Design the gear that drives a robot's carriage along a fixed, hardened rack of module 1.5 and 20° pressure angle. All heights are measured down from the reducer's output face. The shaft is 14 mm across and runs from 9 to 35 mm, with a 5 mm key and an M5 thread in its end for a 19 x 2.5 mm washer. The rack's pitch line is 24 mm from the shaft's axis, and its teeth lie from 34 to 51 mm down, where the beam's deck begins. Down to 32 mm the shaft stands in a 50 mm bore. Peak torque is 18.1 N m, at up to 600 rpm and with frequent reversals. One per robot, 200 a year.

A pitch radius of 24 mm and module 1.5 give 2 x 24 / 1.5 = 32 teeth. The peak tooth force is 18.1 / 0.024 = 754 N. The toothed face is 15 mm wide and lies from 34 to 49 mm down, wholly on the rack and 2 mm clear of the deck.

Nearly all of the toothed face sits below the shaft's end, so a 30 mm hub reaches up through the 50 mm bore to the shaft's shoulder. The tips measure 51 mm and don't pass that bore, so the gear goes on from below. The key sees 18,100 / 7 = 2,590 N, or about 59 MPa on 22 mm of its length.

The hub's bore ends 1 mm past the shaft, so the washer clamps the gear and not the shaft. A recess of 20.5 mm sinks washer and screw inside the teeth.

C45 is turned, hobbed and broached. Its teeth are then induction hardened to last against the hard rack, while the hub stays tough. The teeth are thinned for 0.08 mm of backlash.

CAD program (CadQuery, mm):

```python
"""Pinion."""

import math
import cadquery as cq

LEAD_IN = 0.5
REDUCER_60 = dict(shaft=14, shoulder=-9, end=-35, key=(5, 9.3), washer=(19, 2.5), hub=30)  # key: DIN 6885, its width and the keyway's reach
HUB_PROUD, WASHER_PLAY = 1, 1.5  # a hub ends past its shaft, so that the washer clamps it
MODULE, PINION_TEETH, PRESSURE_ANGLE, BACKLASH, PINION_FACE = 1.5, 32, 20, 0.08, (-49, -34)
PINION_R = MODULE * PINION_TEETH / 2


def gear_outline():
    """The pinion's involute teeth, one of them on +x."""
    base, tip, root = PINION_R * math.cos(math.radians(PRESSURE_ANGLE)), PINION_R + MODULE, PINION_R - 1.25 * MODULE

    def roll(r):
        angle = math.acos(min(base / r, 1))
        return math.tan(angle) - angle

    def flank(r, tooth, side):
        angle = tooth * math.tau / PINION_TEETH + side * ((math.pi * MODULE / 2 - BACKLASH) / (2 * PINION_R) + roll(PINION_R) - roll(r))
        return (r * math.cos(angle), r * math.sin(angle))

    def middle(r, tooth):
        angle = tooth * math.tau / PINION_TEETH
        return (r * math.cos(angle), r * math.sin(angle))

    outline = cq.Workplane("XY", origin=(0, 0, PINION_FACE[0])).moveTo(*flank(root, 0, -1))
    for k in range(PINION_TEETH):
        rising, falling = ([flank(base + (tip - base) * f, k, side) for f in (0, 0.15, 0.4, 0.7, 1)] for side in (-1, 1))
        outline = (
            outline.lineTo(*rising[0])
            .spline(rising[1:], includeCurrent=True)
            .threePointArc(middle(tip, k), falling[-1])
            .spline(falling[-2::-1], includeCurrent=True)
            .lineTo(*flank(root, k, 1))
            .threePointArc(middle(root, k + 0.5), flank(root, k + 1, -1))
        )
    return outline.close()


def keyed_hub(body, gear, far_end):
    """The bore and keyway of a wheel on a reducer's shaft."""
    bore, shoulder, end, (key_w, key_r) = gear["shaft"] / 2, gear["shoulder"], gear["end"] - HUB_PROUD, gear["key"]
    shaft = (
        cq.Workplane("XZ")
        .polyline([(0, end), (bore, end), (bore, shoulder - LEAD_IN), (bore + LEAD_IN, shoulder), (0, shoulder)])
        .close()
        .revolve(360, (0, 0, 0), (0, 1, 0))
    )
    keyway = cq.Workplane("XY", origin=(0, 0, end)).box(key_r, key_w, shoulder - end, centered=(False, True, False))
    washer = cq.Workplane("XY", origin=(0, 0, far_end)).circle((gear["washer"][0] + WASHER_PLAY) / 2).extrude(end - far_end)
    return body.cut(shaft).cut(keyway).cut(washer)


hub = (
    cq.Workplane("XY", origin=(0, 0, PINION_FACE[1]))
    .circle(REDUCER_60["hub"] / 2)
    .extrude(REDUCER_60["shoulder"] - PINION_FACE[1])
    .faces(">Z")
    .edges()
    .chamfer(LEAD_IN)
)
pinion = gear_outline().extrude(PINION_FACE[1] - PINION_FACE[0]).union(hub)

result = keyed_hub(pinion, REDUCER_60, PINION_FACE[0])
```
